A robot's column turns by hand on a disc that lies on the floor of a steel ring, and an M16 screw from above clamps the two together. This nut takes the screw from below and must turn with the disc, so that swivelling does not loosen the clamp. Heights count from the ring's floor. The ring has a 28.4 mm bore down to its underside at -18, and below that is a round space, 58 mm across and 14 mm deep. The disc has a slot in its underside, 22.2 mm wide, 37 mm long over its full round ends and 7 mm deep. The screw reaches down to -15 and pulls with 10 kN. The joint is greased, and 200 are made a year.

The nut needs a shoulder under the ring, a shank through it and a key in the disc. All three are round except the key, so I turn it from C45 and mill two flats.

The shoulder is 46 mm across and 10 mm thick. Against the 28.4 mm bore it bears on 1,030 mm², so 10 kN presses it with about 10 MPa. The shank is 28 mm, with 0.2 mm of play all round, and rises 6 mm above the ring's floor into the slot. That leaves 1 mm free above it, so the nut pulls on the ring and never on the slot's bottom.

The flats are 22 mm apart, for 0.1 mm of play on each side; at their corners, where the slot's ends begin to round, 0.03 mm is left. They are 7 mm high and so begin 1 mm below the floor; otherwise the round shank would catch the disc beside its slot. M16 runs right through, and the screw engages 21 mm of it. The surface is blackened.

The model, in FreeCAD:

```python
"""Swivel nut. The lock screw draws it against the ring's underside; its flats make it turn with the disc. Here z = 0 is the shoulder's upper face, 18 mm below the ring's floor."""

import FreeCAD as App
import Part
from FreeCAD import Vector

SIDES = (-1, 1)
RING_FLOOR = 14
PILOT_H = 4
NUT_SHANK, NUT_FLATS, NUT_KEY, NUT_D, NUT_H = 28, 22, 6, 46, 10


def notch(x, y, z):
    """A step or groove right across the part, given as a box."""
    return Part.makeBox(x[1] - x[0], y[1] - y[0], z[1] - z[0], Vector(x[0], y[0], z[0]))


def span(half, middle=0):
    return middle - half, middle + half


top, shank = PILOT_H + RING_FLOOR + NUT_KEY, NUT_SHANK / 2
part = Part.makeCone(NUT_D / 2 - 1, NUT_D / 2, 1, Vector(0, 0, -NUT_H)).multiFuse([
    Part.makeCylinder(NUT_D / 2, NUT_H - 1, Vector(0, 0, 1 - NUT_H)),
    Part.makeCylinder(shank, top - 1),
    Part.makeCone(shank, shank - 1, 1, Vector(0, 0, top - 1)),
]).removeSplitter()
for side in SIDES:
    part = part.cut(notch(span(NUT_D / 2), sorted((side * NUT_FLATS / 2, side * NUT_D / 2)), (top - NUT_KEY - 1, top)))
part = part.cut(Part.makeCylinder(16 / 2, top + NUT_H, Vector(0, 0, -NUT_H)))

result = part.removeSplitter()
Part.show(result)
```
